Between a robot's tool flange and its camera plate we need a spacer that keeps the two exactly in line. The faces are parallel and 12 mm apart.

Take the common axis as datum. The flange is to ISO 9409-1-40-4-M6: a 25 mm H7 recess 5 mm deep, four M6 threads on a 40 mm circle, and a 6 mm H7 pin hole on that circle, 45° from the threads. The plate has a 25 mm bore right through, a 6 mm pin hole in line with the flange's, and four M6 screws that pass through it toward the flange.

It carries a 10 kg camera: 300 N at 200 mm from the flange in a hard stop, and 23 N m about the axis. Users take it apart by hand, so it must not jam. Every gram counts against the payload. 50 a year.

Both neighbours have a 25 mm bore and a pin hole, so the adapter locates the same way at each end. A 52 mm disc, 12 mm thick, has a 4 mm long spigot on both faces. I turn it from 6061-T6 for low weight, and a 16 mm bore takes out more.

A spigot and a pin that are both tight would jam. The spigots are therefore 0.06 mm under 25 mm and chamfered. The pin hole is reamed right through, 0.02 mm under 6 mm, so that one long pin presses in and stands out on both sides. It fixes the angle of flange and plate together. The pin must be ground to h6, 5.992 to 6.000 mm: it then slides out of the flange and the plate. The adapter's own hole, reamed to H7, is 5.980 to 5.992 mm, so the pin presses in by only 0 to 0.02 mm, and must also be set there with retaining compound. A stock m6 dowel is up to 0.012 mm over 6 mm, and could stick there when users pull the stack apart.

The M6 screws pass through four 6.6 mm holes and clamp the whole stack. The hard stop's 60 N m pulls each with 60 / (2 × 0.028) = 1.1 kN, little for an M6. Anodising keeps the handled faces from wearing.

CAD program (FreeCAD, mm):

```python
"""Camera adapter."""

import math
import FreeCAD as App
import Part
from FreeCAD import Vector

TIGHT = 0.02  # a dowel's hole is reamed this much under where it is pressed in
CLEAR = {3: 3.4, 4: 4.5, 5: 5.5, 6: 6.6, 8: 9, 10: 11, 12: 14, 9.525: 10.5}


def ring(pcd, count, start=0.0):
    turns = [math.radians(start + 360 * k / count) for k in range(count)]
    return [(pcd / 2 * math.cos(t), pcd / 2 * math.sin(t)) for t in turns]


TOOL_D = 50
TOOL_PCD = 40
TOOL_RECESS = (25, 5)
TOOL_PIN = 6
ADAPTER_H = 12


def machine(part, table):
    """Cuts each row of a hole table into the part."""
    for name, points, d, depth in table:
        for x, y in points:
            part = part.cut(Part.makeCylinder(d / 2, depth, Vector(x, y, -depth)))
    return part


def turned(profile):
    """A profile of (diameter, z), revolved about z."""
    points = [Vector(d / 2, 0, z) for d, z in profile]
    face = Part.Face(Part.makePolygon(points + points[:1]))
    return face.revolve(Vector(0, 0, 0), Vector(0, 0, 1), 360)


TOOL_BOLTS, TOOL_PIN_AT = ring(TOOL_PCD, 4, 45), [(TOOL_PCD / 2, 0)]
SPIGOT = TOOL_RECESS[0] - 0.06  # e8 in the H7 recess of ISO 9409-1, so that spigot and pin go in together
ADAPTER_PROFILE = (
    [(SPIGOT - 1, -ADAPTER_H - 4), (SPIGOT, -ADAPTER_H - 3.5), (SPIGOT, -ADAPTER_H), (TOOL_D + 2, -ADAPTER_H), (TOOL_D + 2, 0), (SPIGOT, 0),
     (SPIGOT, 3.5), (SPIGOT - 1, 4)],
    [(16, -ADAPTER_H - 4), (16, 4)])
ADAPTER_HOLES = [("flange bolts", TOOL_BOLTS, CLEAR[6], ADAPTER_H),
                 ("pin hole", TOOL_PIN_AT, TOOL_PIN - TIGHT, ADAPTER_H + 1)]

part = turned(ADAPTER_PROFILE[0] + ADAPTER_PROFILE[1][::-1])
part = machine(part, ADAPTER_HOLES)

result = part.removeSplitter()
Part.show(result)
```
